Design the holder for the front lens of a microscope objective, the one nearest the specimen. Distances are in mm from the objective's mounting shoulder, positive towards the specimen.

- Barrel: 16.000 bore with a stop ledge at 21.4; the ledge's opening is 13.8 and runs to 22.7.
- Behind it: the next cell's face bears at 14.6, and that cell's 11.2 nose reaches in to 22.1.
- Ahead: the sleeve's inner face at 25.3, which must not be touched.
- Lens: biconvex, 9.98 across, 2 thick, front radius 34.7, front vertex at 25.17. It is glued in from the rear, and 7.4 must stay clear for light.
- The lens axis must run within about 0.01 of the bore's axis.
- Clamping force from behind must not pass through the glass.
- No bright surfaces near the light; 5 to 40 °C; 50,000 a year.

With 0.02 mm of play in its seat the lens can already lie 0.01 mm off, so the cell is made true after gluing. It is turned from C360 brass and blackened, the lens is bonded in, and the outside and both faces are finish-turned about the lens's axis while the nose is held.

The body ends up 15.992 mm across and 6.8 mm long, filling the space from 14.6 mm to the ledge, so the clamp force runs through its faces. Chamfers of 0.3 mm clear the corner at the ledge.

The 13.4 mm nose passes the ledge with 0.2 mm a side and ends at 25.2 mm, 0.1 mm short of the sleeve. Its lip is only 0.3 mm thick and opens to 8.6 mm, which puts the lens almost level with the cell's face, where paper can reach it.

The seat is 10 mm across with a 0.7 mm land. A cone behind it leads the lens in and holds the glue. The 11.6 mm well clears the next cell's nose.

CAD program (build123d, mm):

```python
"""Front cell. Z points at the specimen; z = 0 is the cell's rear face, 14.6 mm from the objective's shoulder."""

from build123d import *

EDGE = 0.2  # broken edges
BORE_D = 16
CELL_D, CELL_L = BORE_D - 0.008, 6.8  # turned to 0.005 to 0.01 under the gauged bore, and long enough not to wedge in it
CELL_CHAMFER = 0.3  # clears the corner radius at the ledge
FRONT_CELL = dict(nose=3.8, nose_d=13.4, well_d=11.6, seat_d=10, land=0.7, aperture=8.6, lip=0.3)  # its face ends 0.1 behind the sleeve
GLARE_W = 1
GLARE_D = 10.8


def half_section(profile):
    """The face between a profile and the axis."""
    with BuildSketch(Plane.XZ) as section:
        Polygon((0, profile[0][1]), *[(d / 2, z) for d, z in profile], (0, profile[-1][1]), align=None)
    return section.sketch


def groove_section(d0, d1, z, width):
    """The section of a groove between two diameters, from z on."""
    with BuildSketch(Plane.XZ) as section:
        with Locations((d0 / 2, z)):
            Rectangle((d1 - d0) / 2, width, align=Align.MIN)
    return section.sketch


def cell_outside(nose, nose_d, stock=0, **_):
    """A body that slides in the barrel's bore, and a nose that reaches into the next piece; stock is for the centring cut."""
    d, edge = CELL_D + 2 * stock, CELL_CHAMFER + stock
    face_d = CELL_D - 2 * edge
    return [(face_d, -stock), (d, edge), (d, CELL_L - edge), (face_d, CELL_L + stock),
            (nose_d, CELL_L + stock), (nose_d, CELL_L + nose - EDGE), (nose_d - 2 * EDGE, CELL_L + nose)]


def seat_z(nose, lip, **_):
    return CELL_L + nose - lip


def cell_inside(nose, well_d, seat_d, land, aperture, lip, room=None, **_):
    """The lens goes in from the rear, up to the lip. A cone leads it on to a short land, and is the glue well round its rim.
    The room (diameter, depth) takes the nose of the cell behind."""
    seat, mouth_d = seat_z(nose, lip), room[0] if room else well_d
    step = [room, (well_d, room[1])] if room else []
    return [(mouth_d + 2 * EDGE, 0), (mouth_d, EDGE), *step, (well_d, seat - land - (well_d - seat_d) / 2),
            (seat_d, seat - land), (seat_d, seat), (aperture, seat), (aperture, CELL_L + nose)]


sizes = FRONT_CELL
glare_grooves = ()

with BuildPart() as cell:
    revolve(half_section(cell_outside(**sizes)), Axis.Z)
    revolve(half_section(cell_inside(**sizes)), Axis.Z, mode=Mode.SUBTRACT)
    for z in glare_grooves:
        revolve(groove_section(sizes["aperture"], GLARE_D, z, GLARE_W), Axis.Z, mode=Mode.SUBTRACT)

result = cell.part
```
